Between the left wing of our drone and the boom below it there is a wedge-shaped gap. Fill it with a part that seats the boom level, fairs the joint and lets the cables through. It stays bonded to the boom; the wing comes off daily. Two rotors push the boom up with 200 N at most. The bolts' preload runs through metal bushes, not through this part.

Datum: the flat top of the boom (64 mm wide, 28 mm high above its seam), on its centre line, midway between the two rotors; aft is positive.
- Bushes of 10 mm diameter at -57 and +100 mm.
- Wing underside 6.5 mm up at the front bush and 13.5 mm at the rear one, rising 2° outboard. The leading edge is at -142 mm, the trailing edge at +166 mm.
- Cable opening in wing and boom: 26 × 56 mm, centred at +53 mm. The boom's is on the centre line, the wing's 6 mm inboard of it.
- An 8 mm hole in the wing's skin, 14 mm inboard at +111 mm, with 10 mm of depth, is there to keep right-hand booms off.

100 a year.

Every face here is curved or tilted: a boom's back below, a wing section above, 2° between them. Printing in PA12 powder makes that in one piece, and 100 a year suit it.

The part runs from -205 to +170 mm, so it starts ahead of the leading edge and tapers out at both ends. Its foot reaches 7 mm down the boom's shoulders, which centres it for bonding. The top follows the wing with 0.2 mm of clearance, and more at the leading edge, so that the wing can't catch there.

The bushes enter 10.4 mm bores and act as dowels. Round them the nylon is solid. Ahead of the front one and between the two, pockets 46 mm wide leave side walls of about 5 mm and a floor of 1.25 mm on the boom, which saves weight and powder. The cable way goes straight through the floor, over the boom's opening; the pocket above it is wide enough to take in the wing's, 6 mm inboard.

A peg of 6 mm, 9 mm high, stands inboard with a tapered tip. On the other wing the hole is on the opposite side, so the boom won't seat.

The model, in CadQuery:

```python
"""Saddle left."""

import cadquery as cq
from math import cos, radians, tan

BOND = 0.1  # glue line
DRAFT = 3  # at the parting of every formed shell
HALF_SPAN = 1600
ROOT_X = 130
DIHEDRAL = 2
WING_Z, WING_TE = 360, 166  # chord plane at the centre line; the straight trailing edge
ROOT_CHORD, TAPER = 345, 0.092
SKIN, LAND = 0.8, 3  # wing and tail skins, bonded on a flat land along the trailing edge
WING_SLOPES = {1: 10, -1: 4}  # the flat rear of the upper and the lower surface against the chord
BOLT_YS = (-57, 100)
BUSH_D = 10
KEY_PEG, KEY_PEG_AT = (6, 9), (-14, 111)  # inboard on each saddle, so that a boom fits only its own wing
DUCT = (53, 26, 56)  # y, width, length of the way from the wing down into the boom
BOOM_X = 535
BOOM_Z = 332
BOOM_H = 28
BOOM_ROW = (32, BOOM_H, 18)  # half width, half height, half width of the flat
SADDLE_ROWS = [(-205, 12, 29.5, 8), (-195, 22, 31, 14), (-170, 28, 38, 17), (-145, 29, 47, 21), (-120, 29, 56, 23), (-60, 29, 56, 23),
               (20, 29, 56, 23), (90, 29, 56, 23), (125, 29, 56, 23), (148, 27, 42, 17), (170, 12, 29.5, 8)]  # y, half width, top, flat
SADDLE_FOOT = 21
SADDLE_RAMPS = [(-158, -187), (130, 153)]  # y from and to: the foot rises at both ends, and keeps a land in place of a feather edge
WING = cq.Location((-BOOM_X, 0, WING_Z - BOOM_Z), (0, 1, 0), -DIHEDRAL)  # the left wing, in the frame of the left boom


def block(x0, x1, y0, y1, z0, z1, radius):
    """A box between limits, with its upright edges rounded."""
    return (
        cq.Workplane("XY", origin=(x0, y0, z0))
        .box(x1 - x0, y1 - y0, z1 - z0, centered=False)
        .edges("|Z")
        .fillet(radius)
    )


def faired(rows, steps=2):
    """Rows along a cubic B-spline, which the given ones pull as weights pull a loftsman's batten."""
    past = lambda a, b: tuple(2 * u - v for u, v in zip(a, b))
    pulls, out = [past(rows[0], rows[1]), *rows, past(rows[-1], rows[-2])], []
    for k in range(len(rows) - 1):
        for t in (i / steps for i in range(steps)):
            weights = ((1 - t) ** 3, 3 * t ** 3 - 6 * t * t + 4, -3 * t ** 3 + 3 * t * t + 3 * t + 1, t ** 3)
            out.append(tuple(sum(w * v for w, v in zip(weights, column)) / 6 for column in zip(*pulls[k:k + 4])))
    return out + [rows[-1]]


def foil(nose, tail, slope, side, out):
    """One surface of an aerofoil, as a nose curve, a crest curve and a flat rear; out lays a skin on it."""
    c, s = tail - nose, tan(radians(slope))
    crest, rear = 0.54 * s * c + out, out / cos(radians(slope))
    curves = [[(nose - out, 0), (nose - out + 0.6 * crest * tan(radians(DRAFT)), 0.6 * crest + 0.4 * out), (nose + 0.14 * c, crest), (nose + 0.32 * c, crest)],
              [(nose + 0.32 * c, crest), (nose + 0.46 * c, crest), (nose + 0.6 * c, 0.4 * s * c + rear)],
              [(nose + 0.6 * c, 0.4 * s * c + rear), (tail, rear)]]
    return [[(y, side * z) for y, z in curve] for curve in curves]


def wing_foil(x, side, out):
    """A straight taper that rounds off into the raked tip."""
    chord = (ROOT_CHORD - TAPER * (x - ROOT_X)) * (1 - (x / (HALF_SPAN + 2)) ** 6) ** 0.44
    return foil(WING_TE - chord, WING_TE - LAND, WING_SLOPES[side], side, out)


def arch(y, w, h, flat, foot):
    """A flat-topped arch that stands on foot, in the frame plane at y."""
    corner = [(w, foot), (w - 0.56 * (h - foot) * tan(radians(DRAFT)), foot + 0.56 * (h - foot)), (flat + 0.56 * (w - flat), h), (flat, h)]
    return (
        cq.Workplane("XZ", origin=(0, y, 0))
        .bezier(corner)
        .lineTo(-flat, h)
        .bezier([(-x, z) for x, z in corner[::-1]])
        .close()
    )


def rear_z(y, side, out):
    """The height of the flat rear of a wing surface, which is the same all along the span."""
    slope = radians(WING_SLOPES[side])
    return side * ((WING_TE - LAND - y) * tan(slope) + out / cos(slope))


def key_peg_place():
    """On the outside of the lower skin."""
    x, y = BOOM_X + KEY_PEG_AT[0], KEY_PEG_AT[1]
    return cq.Location((x, y, rear_z(y, -1, SKIN)))


def underside(x):
    """The wing's lower surface at a rib, closed above the chord plane."""
    nose, crest, rear = wing_foil(x, -1, SKIN + 2 * BOND)
    nose[:2] = wing_foil(x, -1, SKIN + 1)[0][:2]  # relieved at the leading edge
    return (
        cq.Workplane("YZ", origin=(x, 0, 0))
        .bezier(nose)
        .bezier(crest)
        .lineTo(*rear[-1])
        .lineTo(WING_TE + 20, rear[-1][1])
        .lineTo(WING_TE + 20, 30)
        .lineTo(nose[0][0], 30)
        .close()
    )


def make_saddle_left():
    """Fairs the boom into the wing's underside, and sets it level under the dihedral.
    The origin is on the boom's seam, 28 mm below its flat top; x points outboard, y aft, z up."""
    sections = [arch(y, w, h, flat, SADDLE_FOOT).val() for y, w, h, flat in faired(SADDLE_ROWS)]
    part = cq.Workplane(obj=cq.Solid.makeLoft(sections))

    w, h, flat = BOOM_ROW
    part = part.cut(arch(200, w + 0.3, h + BOND / 2, flat + 0.6, -3).extrude(420))
    for start, end in SADDLE_RAMPS:
        ramp = (
            cq.Workplane("YZ")
            .polyline([(start, SADDLE_FOOT), (end, BOOM_H), (2 * end, BOOM_H), (2 * end, 0), (start, 0)])
            .close()
            .extrude(40, both=True)
        )
        part = part.cut(ramp)

    wing = cq.Solid.makeLoft([underside(BOOM_X - 40).val(), underside(BOOM_X + 40).val()])
    part = part.cut(cq.Workplane(obj=wing.moved(WING)))

    for y0, y1 in ((-124, BOLT_YS[0] - 12), (BOLT_YS[0] + 12, BOLT_YS[1] - 12)):
        part = part.cut(block(-23, 23, y0, y1, BOOM_H + 1.3, 70, 6))
    part = part.cut(block(-DUCT[1] / 2, DUCT[1] / 2, DUCT[0] - DUCT[2] / 2, DUCT[0] + DUCT[2] / 2, 0, 70, 8))
    part = part.cut(cq.Workplane("XY").pushPoints([(0, y) for y in BOLT_YS]).circle((BUSH_D + 0.4) / 2).extrude(70))

    peg = (
        cq.Workplane("XY", origin=(0, 0, -2))
        .circle(KEY_PEG[0] / 2)
        .extrude(KEY_PEG[1] + 2)
        .faces(">Z")
        .chamfer(1)
    )
    return part.union(peg.translate((WING * key_peg_place()).toTuple()[0]))


result = make_saddle_left()
```
